Rear half of a tilting drone camera's housing. Datum: tilt axis x, y rearward; the halves meet at y = 0, where the front half is 23.8 × 21.2 mm with 2.3 mm corner facets.
- Left: motor shaft, 4.2 mm with flats 3.4 mm apart facing up and down, in to x 10.6.
- Right: 7 × 3 mm bearing from x −11 to −8; its pivot passes the wall.
- Screws, 1.4 mm with 2.7 mm heads, from behind at (x 8.3, z 6.3) and (−8.3, −6.3).
- A 1.2 mm cable leaves through the right wall near z 5.6, laid in before closing.
- Upright cooling fins inside, 9.8 × 9 mm, centred near x −0.4, end at y 0.7; the sensor sheds 0.6 W.
- The fork's crossbar is 11.1 mm behind the axis. Its nib, at x −11.5, has its tip at y 9.8, top z 2.2, and must stop the camera 39° up.
- Motor peak: 5 mN m.
- 60,000 a year.

The crossbar stands 11.1 mm behind the tilt axis, and the camera turns in front of it. So the back is a half cylinder of 10.6 mm radius round that axis, which keeps 0.5 mm clear at any angle. Its ends have facets that meet those of the front half.

It is PC-ABS, injection moulded with 1.1 mm walls. Since the halves part on the axis, shaft and bearing are laid into half seats and trapped on closing. The shaft's flats carry the torque, and three ribs cradle the bearing. Two corner posts take the screws, with their heads sunk. A notch in the right edge lets the cable be laid in.

Eight slots, 1.3 × 4.4 mm, lie above and below the fins, so warm air can rise through.

The upward stop is a lug 1.4 mm wide in the right edge's facet. It ends at y 6.2, which is where the nib's tip lies when the camera is tilted 39°. The motor's 5 mN m puts only about 0.6 N on it.

The model, in build123d:

```python
"""Camera back."""

import math
from functools import cache
from build123d import *

wall = 1.2
thin_wall = 1.1
draft = 0.7
stub_d = 4.2
stub_flats = 3.4
camera_half = 11.9
camera_r = 10.6
camera_facet = 2.3
camera_screws = [(8.3, 6.3), (-8.3, -6.3)]
camera_vents, camera_vent = [(x, way * 5.6) for x in (-3.9, -1.3, 1.3, 3.9) for way in (1, -1)], (1.3, 4.4)  # in the back, over and under the fins
tilt_stop, tilt_stop_w = 39, 1.4  # degrees up, and width: a lug in the facet of the camera's right rear edge meets a nib on the yoke's bar
tilt_nib, tilt_lug = (-11.5, 9.8, 1, 2.2), (-11.1, 5.4, 9)  # from the camera's middle: x, y, bottom and top of the nib's tip; x, bottom and top of the lug


def slope(degrees):
    return math.tan(math.radians(degrees))


def outline(corners, inset=0.0, on=Plane.XY):
    """A face within the corners (x, y, radius), its sides moved in by inset: one figure, or one a side."""
    count, spots = len(corners), [Vector(c[0], c[1]) for c in corners]
    insets = inset if isinstance(inset, list) else [inset] * count
    hand = math.copysign(1, sum(spots[k - 1].cross(spots[k]).Z for k in range(count)))
    ways = [(spots[(k + 1) % count] - spots[k]).normalized() for k in range(count)]
    bends = []
    for k, corner in enumerate(corners):
        a, b = ways[k - 1], ways[k]
        turn = a.cross(b).Z
        at = spots[k] + (b * insets[k - 1] - a * insets[k]) * (hand / turn)
        if len(corner) < 3:
            bends.append((at, None, at))
            continue
        r = max(corner[2] - math.copysign(1, turn * hand) * (insets[k - 1] + insets[k]) / 2, 0.2)
        half = math.acos(a.dot(b)) / 2
        bends.append((at - a * r * math.tan(half), at + (b - a).normalized() * r * (1 / math.cos(half) - 1), at + b * r * math.tan(half)))
    edges = []
    for k, (start, middle, end) in enumerate(bends):
        edges += [Edge.make_three_point_arc(start, middle, end)] if middle is not None else []
        edges.append(Edge.make_line(end, bends[(k + 1) % count][0]))
    return on * Face(Wire(edges))


def whole(half):
    """The corners of a symmetric outline from those of its half."""
    return [*half, *[(-x, *rest) for x, *rest in reversed(half)]]


def oblong(width, height, r=0, at=(0, 0)):
    return [(at[0] + i * width / 2, at[1] + j * height / 2, *([r] if r else [])) for i, j in ((1, -1), (1, 1), (-1, 1), (-1, -1))]


FRONT, SIDE = Plane.XZ, Plane.YZ  # sketches (x, z) with depth along -y, and (y, z) with depth along +x
CUT, KEEP = Mode.SUBTRACT, Mode.INTERSECT


def taper(corners, start, end, inset=0.0, lean=draft, on=Plane.XY, mode=Mode.ADD):
    """A drafted extrusion: full size at start, narrower toward end."""
    return loft([outline(corners, inset, on.offset(start)), outline(corners, inset + abs(end - start) * slope(lean), on.offset(end))], ruled=True, mode=mode)


def across(corners, start=-60, end=60, inset=0.0, on=SIDE, mode=Mode.ADD):
    """A straight extrusion of a profile."""
    return extrude(outline(corners, inset, on.offset(start)), end - start, dir=on.z_dir, mode=mode)


def pegs(places, d, start, end, lean=draft, on=Plane.XY, mode=Mode.ADD):
    """Round bosses or holes: diameter d at end, wider toward start."""
    h, way = abs(end - start), on.z_dir * math.copysign(1, end - start)
    bases = [Plane(on.from_local_coords((x, y, start)), x_dir=on.x_dir, z_dir=way) for x, y, *_ in places]
    return add([Solid.make_cone(d / 2 + h * slope(lean), d / 2, h, b) if lean else Solid.make_cylinder(d / 2, h, b) for b in bases], mode=mode)


def stub_outline(more=0.0):
    """The motor's shaft with its two flats."""
    with BuildSketch() as stub:
        Circle(stub_d / 2 + more)
        Rectangle(2 * stub_d, stub_flats + 2 * more, mode=KEEP)
    return stub.sketch


@cache
def camera_seats():
    """Half seats in each shell: the motor's shaft on the left, the 683 bearing on the right."""
    with BuildPart() as seats:
        extrude(SIDE.offset(camera_half - 2) * stub_outline(0.03), 3)
        for d, start, end in ((5.8, -camera_half - 1, -camera_half + 5), (7, -camera_half + 0.9, -camera_half + 3.9)):
            pegs([(0, 0)], d, start, end, lean=0, on=SIDE)
    return seats.part


def cable_window(mode=Mode.ADD):
    """The camera's cable is laid in here, before the shells are closed."""
    return taper(oblong(4, 2.4, 0.3, (0.3 - camera_half, 5.6)), 0.5, -4.3, on=FRONT, mode=mode)


@cache
def camera_back_form(inset=0.0):
    with BuildPart() as form:
        pegs([(0, 0)], 2 * (camera_r - inset), -20, 20, lean=0, on=SIDE.rotated((180, 0, 0)))
        taper(oblong(2 * camera_half + 0.3, 40), 12.3, -12, inset, on=FRONT, mode=KEEP)
        across(oblong(40, 40), 0, 20, on=FRONT, mode=CUT)
        r, x = camera_r - inset, camera_half - inset
        facet = camera_facet - 0.6 * inset
        revolve(outline(whole([(x + 1, 0), (x + 1, r - facet - 1), (x - facet - 1, r + 1)]), on=Plane.XY), Axis.X, mode=KEEP)
    return form.part


def bearing_nest(depth):
    """A cradle for the bearing, of three ribs."""
    taper(oblong(4.4, 1.4, at=(-camera_half + 2.5, 0)), depth, 0, lean=0.5, on=FRONT)
    for way in (1, -1):
        taper(oblong(4.4, 1.7, at=(-camera_half + 2.5, way * 3.8)), depth, 0, lean=0.5, on=FRONT)


def corner_posts(r, depth):
    """The posts for the two screws fill their corners."""
    for x, z in camera_screws:
        taper(oblong(10, 10, r - 0.6, (x + math.copysign(5 - r, x), z + math.copysign(5 - r, z))), depth, 0, lean=0.5, on=FRONT)


@cache
def make_camera_back():
    with BuildPart() as inside:
        corner_posts(2.6, -camera_r)
        bearing_nest(-camera_r)
        add(camera_back_form(thin_wall / 2), mode=KEEP)
    (x, low, high), (_, tip, _, tip_top) = tilt_lug, tilt_nib
    lug_end = Vector(tip, tip_top).rotate(Axis.Z, tilt_stop).X
    with BuildPart() as shell:
        add(camera_back_form())
        taper(oblong(tilt_stop_w, high - low, 0.3, (x, (low + high) / 2)), 0, -lug_end, on=FRONT)
        add(camera_back_form(thin_wall), mode=CUT)
        add(inside.part)
        pegs(camera_screws, 2.9, -camera_r, -wall, on=FRONT, mode=CUT)
        pegs(camera_screws, 1.6, -wall, 0, lean=0, on=FRONT, mode=CUT)
        for at in camera_vents:
            taper(oblong(*camera_vent, 0.5, at), -camera_r, -2, on=FRONT, mode=CUT)
        cable_window(mode=CUT)
        add(camera_seats(), mode=CUT)
    return shell.part


result = make_camera_back()
```
